The first reduction in a toy robot's gearbox needs a wheel that takes the motor's worm and passes the motion on to a second gear.

- Worm: nylon, single start, module 0.5, 5 mm pitch diameter, axis 7 mm from this part's axis and at right angles to it. Call the worm's plane 0.
- Second gear: 26 teeth, module 0.5, 20 degrees, profile shift −0.3, 9.5 mm away on a parallel axis, with its teeth from 2.1 to 4.5 mm.
- It runs loose on a fixed 2 mm steel axle, between case faces at −1.65 and 4.85 mm.
- One turn for 18 of the motor: 500 rpm. Stalled, it carries 22 mN·m.
- Greased, indoors, 100,000 a year.

Both gears are made in one piece, so no joint has to carry the torque. Acetal runs well against the nylon worm and on a steel axle, and moulding gives the teeth directly.

Eighteen teeth at module 0.5 have a 4.5 mm pitch radius, which with the worm's 2.5 mm makes the 7 mm centre distance. The teeth are straight and 3 mm wide, centred on the worm. On the other side, 9.5 mm centres ask for 38 teeth in all, so the pinion has 12. Its profile shift of +0.3 matches the mating gear and keeps the small teeth from being undercut.

At stall the pinion's teeth carry 22/3 = 7.3 N over 2.4 mm of contact, about 20 MPa with a form factor of 0.3.

The bore is 2.05 mm, so that the mesh stays deep. The part is 6.2 mm long and has 0.3 mm of end play. The gate sits in a 0.5 mm deep well in the wheel's face, where its stub cannot rub on the case.

The part in CadQuery (millimetres):

```python
"""Worm wheel."""

import math
import cadquery as cq

DRAFT = 0.75
SNUG = 0.05
LEAD_IN = 0.3
LAND = 2.8  # the length of a hole that has no draft
GATE_ROOM, GATE_WELL_D = 0.5, 1.8  # keeps a gate's stub clear of what runs past it
MODULE, BACKLASH = 0.5, 0.1
WORM_WHEEL_TEETH = 18
FIRST_PINION_TEETH = 12
FIRST_SHIFT = 0.3
AXLE_D = 2
GEAR_BORE = AXLE_D + SNUG
FIRST_GATE_R = 2.5
FIRST_FACES = (-1.5, 1.5, 4.7)


def xy(r, angle):
    return r * math.cos(angle), r * math.sin(angle)


def taper(height):
    """What a drafted wall loses over this height."""
    return height * math.tan(math.radians(DRAFT))


def peg(diameter, start, end):
    """A straight peg along Z, with a lead-in at its end."""
    r, way = diameter / 2, math.copysign(1, end - start)
    return turned([(0, start), (r, start), (r, end - way * LEAD_IN), (r - LEAD_IN, end), (0, end)])


def bore(diameter, mouth, end):
    """The room of a hole along Z: a lead-in at its mouth, draft if it is deep, and a straight land at its end."""
    r, way, slope = diameter / 2, math.copysign(1, end - mouth), max(abs(end - mouth) - LEAD_IN - LAND, 0)
    wide = r + taper(slope)
    throat = [(r, end - way * LAND)] if slope else []
    return turned([(0, mouth), (wide + LEAD_IN, mouth), (wide, mouth + way * LEAD_IN), *throat, (r, end), (0, end)])


def turned(profile):
    """A profile of (radius, z) revolved about Z."""
    return cq.Workplane("XZ").polyline(profile).close().revolve(360, (0, 0, 0), (0, 1, 0))


def gear_outline(z, module, teeth, backlash, shift=0):
    """Involute teeth of 20 degrees, the first on +X, drawn at height z."""
    pitch_r, alpha = module * teeth / 2, math.radians(20)
    base_r, tip_r, root_r = pitch_r * math.cos(alpha), pitch_r + module * (1 + shift), pitch_r - module * (1.25 - shift)

    def half_angle(r):
        roll = math.acos(min(base_r / r, 1))
        thickness = module * (math.pi / 2 + 2 * shift * math.tan(alpha)) - backlash / 2
        return thickness / (2 * pitch_r) + math.tan(alpha) - alpha - math.tan(roll) + roll

    flank = [(r, half_angle(r)) for r in (base_r + (tip_r - base_r) * f for f in (0, 0.15, 0.4, 0.7, 1))]
    foot = half_angle(base_r)
    pitch = 2 * math.pi / teeth

    outline = cq.Workplane("XY", origin=(0, 0, z)).moveTo(*xy(root_r, -foot))
    for i in range(teeth):
        middle = i * pitch
        rising = [xy(r, middle - angle) for r, angle in flank]
        falling = [xy(r, middle + angle) for r, angle in reversed(flank)]
        outline = (
            outline.lineTo(*rising[0])
            .spline(rising[1:], includeCurrent=True)
            .threePointArc(xy(tip_r, middle), falling[0])
            .spline(falling[1:], includeCurrent=True)
            .lineTo(*xy(root_r, middle + foot))
            .threePointArc(xy(root_r, middle + pitch / 2), xy(root_r, middle + pitch - foot))
        )
    return outline.close()


def gate_well(radius, face):
    """A dimple in a gear's face, in which the gate tears off."""
    return peg(GATE_WELL_D, face, face - math.copysign(GATE_ROOM, face)).translate((radius, 0, 0))


bottom, step, top = FIRST_FACES

wheel = gear_outline(bottom, MODULE, WORM_WHEEL_TEETH, BACKLASH).extrude(step - bottom)
pinion = gear_outline(step, MODULE, FIRST_PINION_TEETH, BACKLASH, FIRST_SHIFT).extrude(top - step)

result = (
    wheel.union(pinion)
    .cut(bore(GEAR_BORE, bottom, step))
    .cut(bore(GEAR_BORE, top, step))
    .cut(gate_well(FIRST_GATE_R, bottom))
)
```
